Between the two cheeks of the robot's wrist sits a body that tilts and holds the turning tool flange. Origin: where the tilt axis (y) crosses the flange axis (x, outward).

- Right, y −36.5: driving wheel with Ø36 spigot, six M5 on Ø46, one 6 mm pin at 23 mm radius.
- Left, y 27.5–36.5: bearing, outside Ø68, sliding fit. A Ø64 bevel gear enters here.
- Both sides, y 30–36: lip seals run on Ø85.
- Flange bearings, outside Ø42: x 38–47, fitted from behind, and x 53–62, from the front; seal Ø42 at 63–69. A Ø53 bevel sits behind them.
- A 54 × 50 mm cover closes the rear, with M3 at ±21, ±18.
- A drilled mark on the left of the nose, at x 63, z 0, faces marks on the left cheek and the tool flange when both axes are at zero.

Between the cheeks, |y| under 30, the room around the tilt axis is 51 mm in radius, and open further out where the flange axis sweeps. The wheel brings 90 Nm at peak. Oil inside, coolant outside. 1,500 a year.

The body is a gear case, a bearing housing and a seal journal at once, and small for all three. Ductile iron gives stiff seats and a good surface for the seal lips. Sand casting forms the hollow, and machining does the rest.

The middle is a drum of 48 mm radius, which clears the wrist by 3 mm. Both ends are turned to Ø85 for the seals. A Ø66 room opens to the left, so both bevels go in from that side, and 8.5 mm of wall remains round the Ø68 bearing.

A round nose reaches forward to x 69. The two Ø42 seats are bored from opposite ends, with a narrow shoulder between them that takes both bearings' thrust. The rear one passes through a Ø44 opening under the cover.

The flat for the cover is milled 58 mm wide, as the drum is 57 mm wide there. A cut of 55 mm would take the cover, but leave a fin of iron 1 mm thick and up to 8 mm high on each side, which milling or handling can break. The flat ends at y ±29, 1 mm short of the seals. Over the inner 1.5 mm of the Ø68 bearing it leaves only 6 mm of wall.

On the right the spigot centres the wheel. At 90 Nm its six screws carry 90 / 0.023 / 6 = 650 N each, and the pin gives it a fixed angle.

The part in build123d (millimetres):

```python
"""Tilt body."""

from collections import namedtuple
from functools import cache
from math import acos, cos, radians, sin, tan
from build123d import *

X, Y, Z = Vector(1, 0, 0), Vector(0, 1, 0), Vector(0, 0, 1)


def polar(r, angle):
    return r * cos(radians(angle)), r * sin(radians(angle))


def across(way):
    """The two axes that lie in a face which looks along way."""
    return (Y, Z) if abs(way.X) > 0.9 else (X, Z) if abs(way.Y) > 0.9 else (X, Y)


def spots(centre, way, offsets):
    u, v = across(way)
    return [Vector(centre) + u * a + v * b for a, b in offsets]


def ring(d, count, first=0):
    return [polar(d / 2, first + 360 * k / count) for k in range(count)]


def grid(us, vs):
    return [(u, v) for u in us for v in vs]


LEAD_IN = 0.5
Pocket = namedtuple("Pocket", "name at way size depth over fit turn lead ground", defaults=(0, 4, False, 0, (LEAD_IN, LEAD_IN), False))
Facing = namedtuple("Facing", "name at way size over", defaults=(5,))
Groove = namedtuple("Groove", "name at way inside width depth")
Holes = namedtuple("Holes", "name at way d depth kind point fine", defaults=("drilled", 140, 0))  # fine: a pitch other than the coarse one
JIG_POINT = 118
PITCH = {3: 0.5, 4: 0.7, 5: 0.8, 6: 1.0, 8: 1.25, 10: 1.5, 12: 1.75, 16: 2.0}
TAP_DRILL = {3: 2.5, 4: 3.3, 5: 4.2, 6: 5.0, 8: 6.8, 10: 8.5, 12: 10.2, 16: 14.0}
STOCK = 3
HOUSED = 0.01
MARK_D = 3
CHEEK_IN = 30
TILT_R, TILT_SIDE, TILT_INSIDE, TILT_BACK, TILT_NOSE, TILT_LAND = 48, 36.5, 27.5, -40, 69, 85
TILT_SPIGOT = 36
TILT_WHEEL_SCREWS = ring(46, 6, 30)
TILT_WHEEL_PIN = (-23, 0)
REAR_BEARING_X, FRONT_BEARING_X = 38, 53
TILT_COVER = (54, 50, 6)
TILT_COVER_SCREWS = grid((-21, 21), (-18, 18))


def facing(at, way):
    u = across(way)[0]
    return Plane(origin=at, x_dir=u - way * u.dot(way), z_dir=way)


def rounded(corners):
    """A closed outline in XY through corners (x, y) or (x, y, radius)."""
    points, arcs = [Vector(*c[:2]) for c in corners], []
    for k, (corner, p) in enumerate(zip(corners, points)):
        if len(corner) < 3:
            arcs.append([p])
            continue
        a, b = (points[k - 1] - p).normalized(), (points[(k + 1) % len(points)] - p).normalized()
        half, r = acos(a.dot(b)) / 2, corner[2]
        arcs.append([p + a * (r / tan(half)), p + (a + b).normalized() * (r / sin(half) - r), p + b * (r / tan(half))])
    edges = []
    for arc, following in zip(arcs, arcs[1:] + arcs[:1]):
        if len(arc) == 3:
            edges.append(Edge.make_three_point_arc(*arc))
        edges.append(Edge.make_line(arc[-1], following[0]))
    return Wire(edges)


def oblong(w, h, r, u=0, v=0):
    return [(u + a * w / 2, v + b * h / 2, r) for a, b in ((-1, -1), (1, -1), (1, 1), (-1, 1))]


def figure(size, grow=0):
    """An outline from a diameter, from an ellipse's (width, height), from (width, height, corner radius) or from a list of corners."""
    if isinstance(size, list):
        return rounded(size).offset_2d(grow) if grow else rounded(size)
    if isinstance(size, tuple) and len(size) == 2:
        return Wire([Edge.make_ellipse(size[0] / 2 + grow, size[1] / 2 + grow)])
    if isinstance(size, tuple):
        return rounded(oblong(size[0] + 2 * grow, size[1] + 2 * grow, size[2] + grow))
    return Wire.make_circle(size / 2 + grow)


def sheet_of(at, way):
    """The sketch plane at a point, with the axes of across()."""
    u, v = across(way)
    return Plane(origin=at, x_dir=u, z_dir=u.cross(v))


def prism(size, at, way, length):
    return Solid.extrude(sheet_of(at, way) * Face(figure(size)), way * length)


def spun(profile, at=(0, 0, 0), way=Z):
    """A revolve of corners (radius, height) about the line through at."""
    plane = facing(at, way)
    return Solid.revolve(plane * (Plane.XZ * Face(rounded(profile))), 360, Axis(at, way))


def drill_depth(holes):
    """How deep the drill's full diameter goes."""
    return holes.depth + {"tapped": 2.5 * (holes.fine or PITCH.get(holes.d, 0)), "reamed": 0 if holes.point == JIG_POINT else 1, "drilled": 0}[holes.kind]


def drill_size(holes):
    return {"tapped": holes.d - holes.fine if holes.fine else TAP_DRILL.get(holes.d), "reamed": round(holes.d, 1) - (0.2 if holes.d <= 13 else 0.5), "drilled": holes.d}[holes.kind]


def cutters(cut):
    """The solids that a machined feature takes away."""
    if isinstance(cut, Holes):
        r, deep = drill_size(cut) / 2, drill_depth(cut)
        profile = list(dict.fromkeys([(0, 1), (cut.d / 2, 1), (cut.d / 2, -cut.depth), (r, -cut.depth), (r, -deep), (0, -deep - r / tan(radians(cut.point / 2)))]))
        return [spun(profile, p, cut.way) for p in cut.at]
    if isinstance(cut, Facing):
        return [prism(cut.size, p, cut.way, cut.over) for p in cut.at]
    if isinstance(cut, Groove):
        r = cut.inside / 2
        return [spun([(r, 1), (r + cut.width, 1), (r + cut.width, -cut.depth), (r, -cut.depth)], p, cut.way) for p in cut.at]
    if cut.fit:
        r, (wide, deep) = cut.size / 2, cut.lead
        return [spun([(0, cut.over), (r + wide, cut.over), (r + wide, 0), (r, -deep), (r, -cut.depth), (0, -cut.depth)], p, cut.way) for p in cut.at]
    return [prism(cut.size, Vector(p) - cut.way * cut.depth, cut.way, cut.depth + cut.over).rotate(Axis(p, cut.way), cut.turn) for p in cut.at]


def zero_mark(at, way):
    return Holes("zero mark", [at], way, MARK_D, 0.5, point=JIG_POINT)


@cache
def tilt_skin():
    with BuildPart() as skin:
        side = [(TILT_R, CHEEK_IN - 1), (TILT_LAND / 2 + 2, TILT_SIDE + 2), (0, TILT_SIDE + 3.5)]
        add(spun(side + [(r, -y) for r, y in side[::-1]], way=Y).rotate(Axis.Y, 180))
        add(spun([(0, 0), (28, 0), (27, TILT_NOSE + 2, 2), (0, TILT_NOSE + 3)], way=X))
    return skin.part


@cache
def tilt_room():
    with BuildPart() as room:
        add(spun([(0, -60), (15.5, -60), (15.5, 8), (28.5, 18), (28.5, 29), (22.5, 35), (15.5, 35), (15.5, 85), (0, 85)], way=X))
        add(spun([(0, -55), (14.5, -55), (14.5, STOCK - TILT_INSIDE), (30, STOCK - TILT_INSIDE), (30, 55), (0, 55)], way=Y).rotate(Axis.Y, 90))
    return room.part


TILT_CUTS = [
    Pocket("gear room", [Y * TILT_SIDE], Y, 66, TILT_SIDE + TILT_INSIDE, 1),
    Pocket("bevel bearing seat", [Y * TILT_SIDE], Y, 68, TILT_SIDE - TILT_INSIDE + 0.5, 1, True),
    Pocket("wheel seat", [-Y * TILT_SIDE], -Y, TILT_SPIGOT, TILT_SIDE - TILT_INSIDE + 1, 1, True),
    Holes("wheel screws", spots(-Y * TILT_SIDE, Y, TILT_WHEEL_SCREWS), -Y, 5, 11, "tapped"),
    Holes("wheel pin", spots(-Y * TILT_SIDE, Y, [TILT_WHEEL_PIN]), -Y, 6, 10, "reamed"),
    Facing("nose", [(TILT_NOSE, 0, 0)], X, (60, 60, 1)),
    Pocket("shaft way", [(TILT_NOSE, 0, 0)], X, 37, 24, 1),
    Pocket("front bearing seat", [(TILT_NOSE, 0, 0)], X, 42 - HOUSED, TILT_NOSE - FRONT_BEARING_X, 1, True),
    Pocket("cover face", [(TILT_BACK, 0, 0)], -X, (TILT_COVER[0] + 4, 84, 9), 0, 14),  # wider than the drum, so that no fin is left
    Pocket("bearing way", [(TILT_BACK, 0, 0)], -X, 44, 17, 1),
    Pocket("rear bearing seat", [(35, 0, 0)], -X, 42 - HOUSED, REAR_BEARING_X + 9 - 35, 1, True),
    Holes("cover screws", spots((TILT_BACK, 0, 0), X, TILT_COVER_SCREWS), -X, 3, 6, "tapped"),
]
TILT_MARK = zero_mark((TILT_NOSE - 6, 27.1, 0), Y)


@cache
def tilt_turned():
    """The casting with its two sides and seal lands turned."""
    with BuildPart() as body:
        add(tilt_skin() - tilt_room())
        land = [(0, TILT_SIDE), (TILT_LAND / 2 - LEAD_IN, TILT_SIDE), (TILT_LAND / 2, TILT_SIDE - LEAD_IN), (TILT_LAND / 2, CHEEK_IN - 1.5), (55, CHEEK_IN - 1.5), (55, 50), (0, 50)]
        add([spun(land, way=way) for way in (Y, -Y)], mode=Mode.SUBTRACT)
    return body.part


blank = tilt_turned()
cuts = [*TILT_CUTS, TILT_MARK]

with BuildPart() as piece:
    add(blank)
    if cuts:
        add([solid for cut in cuts for solid in cutters(cut)], mode=Mode.SUBTRACT)

result = piece.part
```
